Sixty times a year we need the piece that joins the upright swing hub of a shoulder robot to the drive that raises the patient's arm. Taking the swing axis and the drive's level centreline as datum, the hub offers a flat seat 20 mm from the axis and 76.2 mm high, with M6 screws 19 mm to each side and 24 mm above and below; the drive's flange lies 114 mm from the axis, with M6 screws at ±21 mm across and ±29 mm in height. An encoder 38 mm across, whose upright ears, 57 mm long and 9 mm wide, end inside the flange, stands 6 mm out through it and needs a 3 mm cable from above, while the joint carries 64 N m of weight with the forearm turned outward, 52 N m of twist and 52 N m of swing torque in a dry clinic.

The two faces are 94 mm apart, and each needs a flat and four threads. A block of aluminium milled from both ends gives that in two set-ups, and at this volume a casting would still need both faces cut.

The height of 76 mm fits the hub's seat, whose edges then help to take the twist. The width is 60 mm. Weight and swing torque together pull on the worst hub screw with 64 / 0.048 / 2 + 52 / 0.038 / 2 = 1350 N, easy for M6 threads 17 mm deep.

At the drive's end a pocket 24 mm deep repeats the flange's window: a 42 mm round, which clears the encoder, with an upright slot of 62 × 16 mm, which here serves only the cable. It leaves 18 mm behind the encoder for the cable to bend. An 8 mm hole from the top, drilled in a third set-up, breaks into the slot.

The rest stays solid. Bending stress is below 3 MPa, so most of its 1 kg is there for simplicity, not strength.

CAD program (CadQuery, mm):

```python
"""Link. z runs from the hub's seat, 20 mm from the swing axis, to the drive's flange; y is up from the drive's centreline."""

import cadquery as cq

LINK_W = 60
LINK_H = 76
LINK_L = 94
LINK_HUB_HOLES, LINK_FLANGE_HOLES, LINK_CABLE_Z, ENCODER_ROOM = (19, 24), (21, 29), 76, 24
PITCH = {3: 0.5, 4: 0.7, 5: 0.8, 6: 1, 8: 1.25, 10: 1.5, 12: 1.5, 16: 1.5}
CORE = {3: 2.5, 4: 3.3, 5: 4.2, 6: 5, 8: 6.8, 10: 8.5, 12: 10.5, 16: 14.5}


def holes(body, face, corner, d, depth):
    x, y = corner
    return body.faces(face).workplane(origin=(0, 0, 0)).rarray(2 * x, 2 * y, 2, 2).hole(d, depth)


def blind_threads(body, face, corner, m, depth):
    body = holes(body, face, corner, m, depth)
    return holes(body, face, corner, CORE[m], depth + 2 * PITCH[m] + 0.5)


link = cq.Workplane("XY").rect(LINK_W, LINK_H).extrude(LINK_L).edges("|Z").fillet(4)

# room for the drive's encoder
link = link.faces(">Z").workplane(origin=(0, 0, 0)).circle(21).cutBlind(-ENCODER_ROOM)
link = link.faces(">Z").workplane(origin=(0, 0, 0)).slot2D(62, 16, 90).cutBlind(-ENCODER_ROOM)

link = blind_threads(link, ">Z", LINK_FLANGE_HOLES, 6, 14)
link = blind_threads(link, "<Z", LINK_HUB_HOLES, 6, 17)
link = link.faces(">Y").workplane(origin=(0, 0, LINK_CABLE_Z)).hole(8, 12)

result = link
```
